A scrubber's squeegee body must hang from its lifting linkage and ride on two small wheels. The carrier joins them. 1,000 a year, always wet with detergent.

Datum: the top of the squeegee body, midway between its two knob threads; y points rearward. The floor is 54 mm below.
- Knobs: M8 at x = ±85, y = 0. Staff pull the hose off its pipe and undo the knobs by hand, and the body then drops straight down.
- Suction pipe: 32 mm across, rises from the body at y = 9, 46 mm long, leaning 30 degrees back.
- Linkage: two upright lugs with feet 6 × 32 mm stand on the carrier at x = ±33, y = −33.
- Lifting rope: an eye with an M6 shank at x = 0, y = −51. It lifts 70 N, or pulls 900 N, its actuator's peak, if the body jams.
- Wheels: 40 mm across, 14 mm wide, mid-planes about 130 mm out, axles at y = 59. Their height must adjust by 8 mm, to set how far the blade bends.

The carrier is one piece of 4 mm stainless 304, laser-cut and folded; it needs no coating that wear could break.

A tongue reaches forward under the lugs and the eye. If the body jams, 900 N acts 51 mm ahead of the knobs: 46 N m on the 151 mm of 4 mm plate that the holes and the pipe's opening leave there, or 114 MPa.

Behind the tongue the plate widens to 214 mm for the knobs, with 9 mm holes. The opening for the pipe is 66 × 48 mm. Seen from above, the leaning pipe covers y = −9 to 46, and the opening runs from −15 to 51, so the body drops clear without tilting.

At the back, two ears fold down at x = ±120. Each has an upright slot for an M6 axle screw, with 8 mm of travel. The ears end 10 mm above the floor, just enough to back an 18 mm washer with the axle at its lowest. With the body set fully down, 2 mm of clearance is left.

The model, in build123d:

```python
"""Squeegee carrier. z = 0 is the floor, and the brief's datum lies at (0, 351, 54)."""

from functools import cache
from build123d import *

X, Y, Z = Vector(1, 0, 0), Vector(0, 1, 0), Vector(0, 0, 1)
SIDES = (1, -1)
CUT = Mode.SUBTRACT
FAR = 1200  # beyond the robot in any direction
BEND_R = {3: 4, 4: 5, 6: 8, 8: 10}  # inside radius by thickness
CLEAR = {3: 3.4, 4: 4.5, 5: 5.5, 6: 6.6, 8: 9}  # ISO 273 medium
BLADE_H = 50
BEAM_T = 4
CARRIER_Z, CARRIER_HALF = BLADE_H + 2 * BEAM_T, 120
PORT_Y = 360
KNOBS = [(s * 85, 351) for s in SIDES]
TRAIL_Y, TRAIL_D, TRAIL_SET = 410, 40, 8  # the wheels' slots set how far the blade bends
EYE_BOLT_Y = 300


def on(at, way, across=None):
    """The plane at a point whose z points along way."""
    way = Vector(way)
    return Plane(at, x_dir=across or (X if abs(way.X) < 1e-9 else Z.cross(way)), z_dir=way)


def rod(at, way, d, length, mode=Mode.ADD):
    add(Solid.make_cylinder(d / 2, length, on(at, way)), mode=mode)


def holes(points, way, d, depth):
    add([Solid.make_cylinder(d / 2, depth, on(at, way)) for at in points], mode=CUT)


def slot(plane, length, width, depth, mode=CUT, taper=0):
    with BuildSketch(plane) as section:
        SlotOverall(length, width)
    extrude(section.sketch, depth, taper=taper, mode=mode)


def outline(points, plane=Plane.XY):
    """A polygon; a corner with a third number is rounded by it."""
    corners = [p[:2] for p in points]
    clockwise = sum(a[0] * b[1] - a[1] * b[0] for a, b in zip(corners, corners[1:] + corners[:1])) < 0
    with BuildSketch(plane) as shape:
        Polygon(*(corners[::-1] if clockwise else corners), align=None)
        for u, v, r in (p for p in points if len(p) == 3):
            fillet(shape.vertices().sort_by_distance((u, v, 0))[0], r)
    return shape.sketch


def both_sides(half):
    """The corners of an outline from those of its +x half."""
    return [*half, *((-p[0], *p[1:]) for p in reversed(half))]


def folded(path, t, plane):
    """The section of bent sheet: path is one face of it, and the metal lies to its left."""
    points = [Vector(p) for p in path]
    lefts = [Z.cross(b - a).normalized() for a, b in zip(points, points[1:])]
    near, far = [], []
    for point, before, after in zip(points, [lefts[0], *lefts], [*lefts, lefts[-1]]):
        other, turn = point + (before + after) * (t / (1 + before.dot(after))), before.cross(after).Z
        near.append((point.X, point.Y, BEND_R[t] + t * (turn > 0))[: 3 if turn else 2])
        far.append((other.X, other.Y, BEND_R[t] + t * (turn < 0))[: 3 if turn else 2])
    return outline(near + far[::-1], plane)


@cache
def make_squeegee_carrier():
    t, ear = BEAM_T, 14
    neck, foot = CARRIER_HALF - BEND_R[t] - 2 * t, TRAIL_D / 2 - 10
    with BuildPart() as carrier:
        plan = [(44, EYE_BOLT_Y - 10, 8), (52, 332, 10), (neck, 332, 10), (neck, TRAIL_Y - ear)]
        extrude(outline(both_sides(plan), Plane.XY.offset(CARRIER_Z)), -t)
        extrude(folded([(CARRIER_HALF, foot), (CARRIER_HALF, CARRIER_Z), (-CARRIER_HALF, CARRIER_Z), (-CARRIER_HALF, foot)], t, Plane.XZ.offset(-TRAIL_Y)), ear, both=True)
        slot(on((-FAR / 2, TRAIL_Y, (TRAIL_D + TRAIL_SET) / 2), X, Z), TRAIL_SET + 6.3, 6.3, FAR)
        slot(on((0, PORT_Y + 9, CARRIER_Z), -Z, Y), 66, 48, t)
        rod((0, EYE_BOLT_Y, CARRIER_Z), -Z, CLEAR[6], t, CUT)
        holes([(x, y, CARRIER_Z) for x, y in KNOBS], -Z, CLEAR[8], t)
    return carrier.part


result = make_squeegee_carrier()
```
